A 230 V battery charger has to ride on the front of a stand's sloping 22 mm tube leg, and this piece carries it with its cables and covers. Distances run down the leg from the upper of two M5 bolts; the second is at 270. The charger, 53 x 162 x 22 mm and 280 g, is centred at 153 and has M3 threads on 40 x 140. Two cable clamps screw on at −84 and 315, with holes 17 mm to each side. One cover stands on posts 18 mm left of centre, at −42 and 45. The other is screwed through its sides at 250 and 328, 10 mm out from the mounting face. Both covers are 55.6 mm wide and drop in from the front. An M4 earth stud goes 17 mm right of centre at 274. Clamps, posts and sides take M3 or 2.9 mm screws. The stand leaves room from −250 to 355. One a year, indoors.

Any metal that a loose mains wire could touch must be earthed, so the tray has a 4.5 mm hole for an earth stud of its own. A U-shaped channel holds the charger, guides the covers and stiffens itself.

The covers set the width. They are 55.6 mm wide, so the channel is 56 inside, and 59 outside in 1.5 mm sheet. Its sides are 16 mm high, which leaves 6 mm of metal beyond the centres of the side screws at 10.

It runs from −105 to 343, a length of 448 mm that reaches past both clamps. All holes in the back, and those in the sides, are cut in the flat by laser; then two folds on the brake finish the part. 5052-H32 bends at an inside radius of 1.5 mm without cracking and needs no paint indoors. The sheet's corners are rounded to 2 mm, since hands and cables pass them.

CAD program (build123d, mm):

```python
"""Supply tray. Lengths along the leg count from the stand's apex, 360 above the upper M5 bolt; y runs up the leg, so that bolt is at y = -360, and the mounting face is z = 0."""

import math
from build123d import *

CLEARANCE = {2: (2.4, 4.4), 2.2: (2.6, 4.8), 2.9: (3.4, 6.4), 3: (3.4, 6.4), 4: (4.5, 8.4), 5: (5.5, 11), 6: (6.6, 12)}  # hole, counterbore
TRAY_W, TRAY_T, TRAY_SIDE = 59, 1.5, 16
TRAY, CLAMP_AT, TERMINAL_COVER, SUPPLY, INLET_COVER = (255, 703), 276, (299, 431), (432, 594), (595, 703)  # along the rear leg
CUT, KEEP = Mode.SUBTRACT, Mode.INTERSECT
X = Vector(1, 0, 0)
Y = Vector(0, 1, 0)
SIDE = Plane.YZ  # sketch in y and z; heights run toward +x


def on(plane, x=0, y=0, z=0, flip=False):
    """A plane like this one through its point x, y, z; flipped, it looks the other way."""
    return Plane(plane.from_local_coords((x, y, z)), plane.x_dir, -plane.z_dir if flip else plane.z_dir)


def grid(plane, xs, ys, z=0, flip=False):
    return [on(plane, x, y, z, flip) for x in xs for y in ys]


def both(size):
    return (-size, size)


def belt(*corners):
    """The face inside a belt round corners (u, v, radius); a negative radius is a hollow."""
    corners = [(Vector(c[0], c[1]), c[2] if len(c) > 2 else 0) for c in corners]
    if sum(a[0].cross(b[0]).Z for a, b in zip(corners, corners[1:] + corners[:1])) < -1e-6:
        corners.reverse()
    spans = []
    for (a, ra), (b, rb) in zip(corners, corners[1:] + corners[:1]):
        way, lean = (b - a).normalized(), (ra - rb) / (b - a).length
        out = Vector(way.Y, -way.X) * math.sqrt(1 - lean * lean) + way * lean
        spans.append((a + out * ra, b + out * rb))
    edges = []
    for (_, radius), before, span in zip(corners, spans[-1:] + spans, spans):
        if radius and (span[0] - before[1]).length > 1e-6:
            edges.append(Edge.make_tangent_arc(before[1], before[1] - before[0], span[0]))
        edges.append(Edge.make_line(*span))
    return Face(Wire(edges))


def plate(at, face, heights, mode=Mode.ADD):
    """Extrudes a face between two heights over a plane."""
    low, high = sorted(heights)
    extrude(at.offset(low) * face, amount=high - low, dir=at.z_dir, mode=mode)


def block(xs, ys, zs, at=Plane.XY, r=0, mode=Mode.ADD):
    """A block between pairs of coordinates, its upright edges rounded to r."""
    (x0, x1), (y0, y1) = sorted(xs), sorted(ys)
    plate(at, belt((x0 + r, y0 + r, r), (x1 - r, y0 + r, r), (x1 - r, y1 - r, r), (x0 + r, y1 - r, r)), zs, mode)


def rods(planes, d, heights):
    low, high = sorted(heights)
    return [Solid.make_cylinder(d / 2, high - low, p.offset(low)) for p in (planes if isinstance(planes, list) else [planes])]


def boss(planes, d, heights, mode=Mode.ADD):
    add(rods(planes, d, heights), mode=mode)


def bore(planes, d, heights):
    boss(planes, d, heights, CUT)


def facing(origin, normal, x_dir):
    return Plane(origin=origin, x_dir=x_dir, z_dir=normal)


def corners(at, holes, z, flip=False):
    return grid(at, sorted(set(both(holes[0]))), sorted(set(both(holes[1]))), z, flip)


SUPPLY_HOLES = (20, 70)
TRAY_BOLTS_AT = (360, 630)
BEND_R, SHEET_CORNER = TRAY_T, 2
COVER_SCREW_Z = 10
COVER_SCREW_END = 15
CORD_CLAMP_AT = 675  # under the inlet cover
CLAMP_SCREWS = {at: corners(on(Plane.XY, 0, -at), (17, 0), 0, True) for at in (CLAMP_AT, CORD_CLAMP_AT)}
COVER_SCREWS = [INLET_COVER[0] + COVER_SCREW_END, INLET_COVER[1] - COVER_SCREW_END]  # through the sides
COVER_POSTS = [(-18, -TERMINAL_COVER[0] - s) for s in (19, 106)]
EARTH_AT = (17, -634)  # a stud of its own
TRAY_HOLES = ([(*EARTH_AT, CLEARANCE[4][0])] + [(0, -s, CLEARANCE[5][0]) for s in TRAY_BOLTS_AT] + [(p.origin.X, p.origin.Y, 3.4) for screws in CLAMP_SCREWS.values() for p in screws]
              + [(x, y - sum(SUPPLY) / 2, 3.4) for x in both(SUPPLY_HOLES[0]) for y in both(SUPPLY_HOLES[1])] + [(x, y, 3.4) for x, y in COVER_POSTS])


def channel(width, height, ys, up=1):
    """A U of sheet along y, its back on z = 0."""
    r, half = BEND_R + TRAY_T, width / 2
    at = facing((0, 0, 0), -Y * up, X)
    plate(at, belt((-half + r, r, r), (half - r, r, r), (half, height), (-half, height)), [-y * up for y in ys])
    plate(at, belt((-half + r, r, BEND_R), (half - r, r, BEND_R), (half - TRAY_T, height), (TRAY_T - half, height)), [-y * up for y in ys], CUT)
    block(ys, (-up * height, up * height), both(width), SIDE, SHEET_CORNER, KEEP)


with BuildPart() as tray:
    channel(TRAY_W, TRAY_SIDE, (-TRAY[0], -TRAY[1]))
    for x, y, d in TRAY_HOLES:
        bore(on(Plane.XY, x, y), d, (0, TRAY_T))
    bore([on(SIDE, -s, COVER_SCREW_Z) for s in COVER_SCREWS], 3.4, both(TRAY_W))

result = tray.part
```
